A rectangular waveguide lies on top of a plasma chamber's window flange and feeds microwaves down through a slot. This part is the guide's foot. All positions are from the slot's centre, x along the guide.

- Guide: aluminium tube, 90.4 mm wide and 47.2 mm high outside, with a 2 mm wall. The joint to its underside is permanent and must conduct all round the slot.
- Slot in guide and flange: 30 mm (x) by 80 mm (y), corner radius 8 mm.
- Window flange: flat top with four M6 threads, 14 mm deep, at x ±65 and y ±56 mm. It must be possible to take the guide off here.
- Eight sunk screw heads in the flange, in 15 mm counterbores on a 186 mm circle, the first 22.5° from x, stay uncovered.
- It shares about 8 kg of waveguide parts with a hanger at the far end.
- 2.45 GHz, 1200 W; leakage under 50 W/m² at 50 mm.
- Quantity: 30 a year.

The tube's 2 mm wall can neither hold screws nor stay flat enough for a microwave joint, so it gets a plate of its own. The plate is aluminium 6061, 8 mm thick, and is welded to the aluminium tube. The weld conducts and closes the joint for good; the four M6 screws are the joint that opens.

At 150 × 130 mm the plate reaches past the tube on both sides. The screws stand 56 − 45.2 = 10.8 mm from the tube's side. A 10 mm screw head then leaves 5.8 mm for the weld bead. The 6.6 mm holes give a little play to line up the slots.

The slot repeats the 30 × 80 mm of guide and flange, so the wave meets no step. Its 8 mm corners suit an ordinary end mill. The flange's counterbores begin 78.4 mm from the centre in x and in y; the plate ends at 75 and 65 mm and leaves them open.

Four screws alone can't be trusted to keep leakage under 50 W/m². A gap between two screws lets microwaves out freely once it is half a wavelength long, 61 mm; these screws stand 112 and 130 mm apart, and the weld bows the plate between them. So the plate is welded on 9 mm thick, and its underside is then milled flat, down to 8 mm. A groove is milled in that face, 3.9 mm wide and 2.3 mm deep, all round the slot and 4 mm from its edge. It takes a 3 mm gasket of knitted wire on a silicone core, which the screws squeeze by 0.7 mm, or 23%. The groove opens downward, so a few small dots of silicone adhesive hold the gasket while the guide is lowered. The gasket needs bare metal on both sides: this face isn't anodised, and the flange's top mustn't be.

Such a gasket damps 2.45 GHz by about 60 dB. Even if all 1200 W stood at the joint, 1.2 mW would pass. Spread over a half sphere of 50 mm radius, 0.0157 m², that is 0.08 W/m².

The part in FreeCAD (millimetres):

```python
"""Saddle."""

import FreeCAD as App
import Part
from FreeCAD import Vector

Z = Vector(0, 0, 1)
SIDES = (-1, 1)
CLEAR = {3: 3.4, 4: 4.5, 5: 5.5, 6: 6.6, 8: 9}
IRIS, SADDLE, SADDLE_SCREWS, PAD = (30, 80), (150, 130), (130, 112), 8
MESH_GROOVE, MESH_LAND = (3.9, 2.3), 4  # for a mesh gasket of 3: wide and deep; its distance from the slot's edge


def corners_of(size):
    return [Vector(s * size[0] / 2, t * size[1] / 2, 0) for s in SIDES for t in SIDES]


def span(middle, size):
    return middle - size / 2, middle + size / 2


def block(xs, ys, zs, r):
    """A box between limits; a single number is a centred size. r rounds the edges along one axis."""
    limits = [v if isinstance(v, tuple) else span(0, v) for v in (xs, ys, zs)]
    low = Vector(*[v[0] for v in limits])
    box = Part.makeBox(*[v[1] - v[0] for v in limits], low)
    upright = [e for e in box.Edges if abs(e.tangentAt(e.FirstParameter).z) > 0.9]
    return box.makeFillet(r, upright)


def holes(d, at, way, deep):
    return [Part.makeCylinder(d / 2, deep, p, way) for p in at]


p = block(*SADDLE, (0, PAD), r=8)
p = p.cut(block(*IRIS, (0, PAD), r=8))
# z = 0 is the underside: welded on with 1 mm to spare, then milled flat and grooved
wide, deep = MESH_GROOVE
inner, outer = [block(*[size + 2 * off for size in IRIS], (0, deep), r=8 + off) for off in (MESH_LAND, MESH_LAND + wide)]
p = p.cut(outer.cut(inner))
for hole in holes(CLEAR[6], corners_of(SADDLE_SCREWS), Z, PAD):
    p = p.cut(hole)

result = p.removeSplitter()
Part.show(result)
```
